- Hangs a double-shaft stepper under a machine's deck, where it turns two shafts through flexible couplings.
- Datum: motor axis, at the motor's mounting face.
- Motor: 42 mm square, 60 mm long, 0.52 kg, 0.7 Nm. Four M3 threads on a 31 mm square; pilot 22 mm across, 2 mm high.
- Deck underside: 34 mm above the axis. M3 threads 20 mm beyond the motor's face, 16 mm to either side.
- A 19 mm coupling starts 11.5 mm beyond the face. It takes small errors of line, but has a single disc, and each shaft has only one bearing, 157 mm from that disc. The belts pull upward 14 mm beyond the bearings, with at least 110 N in all at full torque, and more the tighter they are set. So 9% of it comes back through the couplings and presses the motor down: at least 10 N, and 1 N more for the weight of couplings and shafts.
- Indoors, some vibration.
- 600 a year.

Other bearings take the belts' pull, but what comes back of it loads the hanger more than the motor's weight does. The motor's 5.1 N and the couplings' 11 N bend the flange at its screws: 16.1 N × 50 mm = 805 Nmm. On the 45 mm of width left beside the holes, 2.28 mm thick, that is 21 MPa. The torque puts 0.7 Nm / 32 mm = 22 N on each deck screw. At the bend this makes 22 N × 20 mm = 440 Nmm on each 26 mm half of the flange, or 19.5 MPa, and the 16.1 N add 483 Nmm on the full 52 mm, or 10.7 MPa. That is 30 MPa. Belts set so tight that they pull twice as hard add 10 N, and make it 37 MPa. Mild steel bears this several times over. So one bend in 2.28 mm steel is enough, laser-cut and powder coated.

The thickness also swallows the 2 mm pilot, which sits in a 22.2 mm bore. The bore is masked for coating, as 0.06 to 0.1 mm of powder on its wall would take up most or all of the 0.2 mm of play. The bore and the four 3.4 mm holes are cut together, so the motor is centred without machining.

The flange points away from the motor. Over the motor, its screws would have only some 11 mm of height beneath them, and no key would get in. On the coupling's side they are driven from below. At 16 mm off the axis, a 7 mm washer clears the coupling by 3 mm.

CAD program (FreeCAD, mm):

```python
"""Motor hanger."""

import math

import FreeCAD as App
import Part
from FreeCAD import Vector

LEFT = Vector(-1, 0, 0)
UP = Vector(0, 0, 1)
SIDES = (-1, 1)
CLEAR = {2: 2.4, 2.5: 2.9, 3: 3.4, 4: 4.5, 5: 5.5}
HEAVY = 2.28
PLATE = 3.04
DECK_Z = 232
UNDER_Z = DECK_Z - PLATE
Y_DRIVE = (500, 195)
HANGER_W, HANGER_FLANGE, HANGER_SCREW = 52, 28, (20, 16)
MOTOR_HOLES = 31
MOTOR_PILOT = 22


def square(pitch, other=None):
    return [(a * pitch / 2, b * (other or pitch) / 2) for a in SIDES for b in SIDES]


def bent(length, top, bottom, t, r):
    """The section of a sheet t thick, with a flange at the top, bent to the inside radius r."""
    y = -HANGER_W / 2
    c = r + t
    k = math.sqrt(0.5)

    def point(x, z):
        return Vector(x, y, z)

    def bend(radius):
        return point(c - radius * k, top - c + radius * k)

    edges = [
        Part.LineSegment(point(length, top), point(c, top)),
        Part.Arc(point(c, top), bend(c), point(0, top - c)),
        Part.LineSegment(point(0, top - c), point(0, bottom)),
        Part.LineSegment(point(0, bottom), point(t, bottom)),
        Part.LineSegment(point(t, bottom), point(t, top - c)),
        Part.Arc(point(t, top - c), bend(r), point(c, top - t)),
        Part.LineSegment(point(c, top - t), point(length, top - t)),
        Part.LineSegment(point(length, top - t), point(length, top)),
    ]
    return Part.Face(Part.Wire([e.toShape() for e in edges]))


def holes(points, out, d, depth):
    """Holes in the face that looks along out."""
    return [Part.makeCylinder(d / 2, depth, Vector(*p), -out) for p in points]


bore = MOTOR_PILOT + 0.2
screws = square(MOTOR_HOLES)
d = 3

drop = UNDER_Z - Y_DRIVE[1]
bracket = bent(HANGER_FLANGE, drop, -24, HEAVY, 2.2).extrude(Vector(0, HANGER_W, 0))
cutters = holes([(HANGER_SCREW[0], s * HANGER_SCREW[1], drop) for s in SIDES], UP, CLEAR[3], HEAVY)
cutters += holes([(0, 0, 0)], LEFT, bore, HEAVY)
cutters += holes([(0, y, z) for y, z in screws], LEFT, CLEAR[d], HEAVY)

result = bracket.cut(cutters)
Part.show(result)
```
